Inside a robot's wrist, a small motor drives a reducer on the same axis. This part joins the two and also carries a driving pin. Datum: the reducer's rear face and the common axis; angles from the y axis.

- Reducer: 70 mm across, clamped to its housing by eight M3 screws on a 64 mm circle, every 45° from 0°. Their heads lie on the motor's side.
- The housing's 70 mm bore reaches 3 mm behind the reducer.
- Motor: 40 mm square, 30 mm spigot 3 mm long, four M3 screws on a 46 mm circle at 45°. They reach 5 mm beyond the motor's flange.
- Pin: 5 mm across, parallel to the axis, 24 mm out at 0°, standing 39 mm back beside the motor. Side load 10 N at its end.
- Peak motor torque 0.7 N·m; the motor weighs 0.6 kg.
- Every gram counts; 1,500 a year.

The loads are small and the place is at the end of the arm, so a plain aluminium disc will do. It is turned from 6061-T6, because centring the motor on the reducer is its main task. Outside and bore can be turned in one chucking.

The outside is 0.04 mm under the housing's 70 mm bore and enters it by 3 mm. The 30 mm bore takes the motor's spigot. The eight long M3 screws pass through the disc and clamp it together with the reducer, so it needs no screws of its own.

I make it 6 mm thick. The motor screws then use 5 mm of thread without touching the reducer, and the pin has 6 mm of press fit. At the pin's root 10 N × 39 mm gives 390 N·mm, about 32 MPa in the pin. The pin's hole is reamed 0.012 mm under size, and the pin clears the motor's side by 1.5 mm.

CAD program (FreeCAD, mm):

```python
"""J6 motor plate. z = 0 is the motor's side and z = 6 lies on the reducer's rear face; x is the brief's y axis."""

import math
import FreeCAD as App
import Part
from FreeCAD import Vector

M3_THREAD, M3_CLEARANCE = 3, 3.4
LEAD_IN = 0.5
PILOT_PLAY = 0.04
RING_FIT = 0.012


def polar(radius, angles):
    return [(radius * math.cos(math.radians(a)), radius * math.sin(math.radians(a))) for a in angles]


def spaced(count, first=0):
    return [first + 360 * k / count for k in range(count)]


TINY_SPIGOT, TINY_CIRCLE = 30, 46  # J6
WAVE_CASE = 70
SPOOL_PIN_D = 5
SPOOL_PIN_Y = 24
PLATE_T = 6
CORNERS = spaced(4, 45)


def section(outer, inner, length):
    """The half section of a turned piece."""
    r, b = outer / 2, inner / 2
    points = [
        (r - LEAD_IN, 0), (r, LEAD_IN), (r, length - LEAD_IN), (r - LEAD_IN, length),
        (b + LEAD_IN, length), (b, length - LEAD_IN), (b, LEAD_IN), (b + LEAD_IN, 0),
    ]
    return Part.Face(Part.makePolygon([Vector(x, 0, z) for x, z in points + points[:1]]))


def holes(d, spots):
    return [Part.makeCylinder(d / 2, PLATE_T + 2, Vector(x, y, -1)) for x, y in spots]


plate = section(WAVE_CASE - PILOT_PLAY, TINY_SPIGOT, PLATE_T).revolve(Vector(0, 0, 0), Vector(0, 0, 1), 360)
case_screws = holes(M3_CLEARANCE, polar(32, spaced(8)))
motor_screws = holes(M3_THREAD, polar(TINY_CIRCLE / 2, CORNERS))
spool_pin = holes(SPOOL_PIN_D - RING_FIT, [(SPOOL_PIN_Y, 0)])
plate = plate.cut(case_screws + motor_screws + spool_pin)

result = plate
Part.show(result)
```
